The drive wheels of our floor robot hang on two upright side plates, 4 mm steel, and these need bracing against the main plate above. Work from the robot's centreline and the floor. The side plate's inner face is at 186 mm and the main plate's underside at 280 mm. The axle is 100 mm up. One brace goes 51 mm ahead of it and one 51 mm behind, measured to the brace's middle, and between them sits a 90 mm wide gearbox. The main plate is 4 mm thick and has a 30.25 × 4.25 mm slot for each brace, its long side across the robot, centred at 156 mm. Worst case, a tyre takes 1,100 N upward, 49 mm outside the side plate's inner face, with 650 N sideways at the floor. The whole frame is mild steel and gets splashed. We need 800 a year.

The two loads add up to 1,100 × 0.049 + 650 × 0.28 = 236 N·m where the side plate meets the main plate. A 4 mm plate is weak in that direction, so I put steel edgewise: a tapering rib in 4 mm S235, laser cut flat and welded along both plates.

It is 60 mm deep at the top. Two ribs there see 236,000 / (2 × 4 × 60² / 6) = 49 MPa. The moment falls toward the floor, so the rib narrows to 20 mm at its foot, 75 mm up. At axle height it is 25 mm deep and the pair sees about 140 MPa, under the steel's 235 MPa even if the side plate helps with nothing.

A 30 mm tab enters the main plate's slot and stops 0.3 mm short of its upper face, so the rib locates itself and nothing stands proud. At 4 mm thick it clears the gearbox by 4 mm. It is powder coated with the welded frame.

CAD program (CadQuery, mm):

```python
"""Axle rib, lying flat: x is measured from the robot's centreline, y is the height above the floor, and z runs through the thickness."""

import cadquery as cq

PLATE = 4
TAB = 30
MAIN_Z = 280
SIDE_X = 186
RIB_REACH = 60
RIB_FOOT = (20, 75)


def tabs(spots, z, t):
    """Tabs that stand t - 0.3 beyond an edge at z, and locate a plate for welding."""
    return cq.Workplane("XY").pushPoints([(u, z) for u in spots]).rect(TAB, 2 * t - 0.6).extrude(PLATE)


result = (
    cq.Workplane("XY")
    .polyline([
        (SIDE_X - RIB_FOOT[0], RIB_FOOT[1]),
        (SIDE_X, RIB_FOOT[1]),
        (SIDE_X, MAIN_Z),
        (SIDE_X - RIB_REACH, MAIN_Z),
        (SIDE_X - RIB_REACH, MAIN_Z - 12),
    ])
    .close()
    .extrude(PLATE)
    .edges(cq.selectors.NearestToPointSelector((SIDE_X - RIB_FOOT[0], RIB_FOOT[1], PLATE / 2)))
    .fillet(8)
    .union(tabs([SIDE_X - RIB_REACH / 2], MAIN_Z, PLATE))
)
```
